- Sits on the back of a small air piston. It must retain a ring magnet, seat the return spring and act as the piston's rear stop.
- Datum: floor of the piston's rear recess. The recess is 11.5 mm across and 3.3 mm deep.
- Magnet: brittle ring, 15 x 11.5 x 1.5 mm, lying on the piston's rear face around the recess. It must not be squeezed, and its field must reach switches outside the cylinder.
- Spring: 9.4 mm outside, 14 to 21 N, its end 0.8 mm behind the datum.
- M3 cap screw through the centre into the piston rod; head 5.5 x 3 mm, inside the spring.
- Stop: a flat end cover with a 10.4 mm opening, met 5.7 mm behind the datum with up to 85 N.
- Cylinder bore: 16 mm.
- 1,200 a year.

One flanged cup does all three jobs. It is turned from brass C360, which is non-magnetic, so it does not draw the field away from the switches.

The 11.35 mm hub stands on the recess floor and takes the screw's clamping force. Its flange, 15 mm across and 0.8 mm thick, starts 4.9 mm behind the datum. Recess and magnet add up to 3.3 + 1.5 = 4.8 mm, so the magnet is shut in with 0.1 mm of play and never pressed.

The cup is bored to 9.75 mm for the 9.4 mm spring, which leaves a wall of 0.8 mm. Its floor is also 0.8 mm, under the spring and the screw head. Seating the spring this deep saves length behind the piston.

The flange's rear face is the stop. It meets the cover on a ring from about 10.4 to 15 mm across: 85 N over 90 mm² is about 1 MPa.

CAD program (CadQuery, mm):

```python
"""Magnet holder. A flanged cup, bolted down on the piston: it seats the spring, and shuts the magnet in without pressing it."""

import cadquery as cq

LEAD_IN = 0.3
PISTON_LENGTH = 4.3
PISTON_WEB = 1
BOLT_HOLE_D = 3.2
MAGNET_D = 15
MAGNET_T = 1.5
MAGNET_PLAY = 0.1
HOLDER_HUB_D, HOLDER_WALL = 11.35, 0.8
SPRING_SEAT_D = 9.75
HOLDER_LENGTH = PISTON_LENGTH - PISTON_WEB + MAGNET_T + MAGNET_PLAY + HOLDER_WALL

holder = (
    cq.Workplane("XY")
    .circle(HOLDER_HUB_D / 2)
    .extrude(HOLDER_LENGTH)
    .faces("<Z")
    .edges()
    .chamfer(LEAD_IN)
    .faces(">Z")
    .workplane()
    .circle(MAGNET_D / 2)
    .extrude(-HOLDER_WALL)
    .faces(">Z")
    .workplane()
    .cboreHole(BOLT_HOLE_D, SPRING_SEAT_D, HOLDER_LENGTH - HOLDER_WALL)
    .faces(">Z")
    .edges(cq.selectors.RadiusNthSelector(0))
    .chamfer(LEAD_IN)
)

result = holder
```
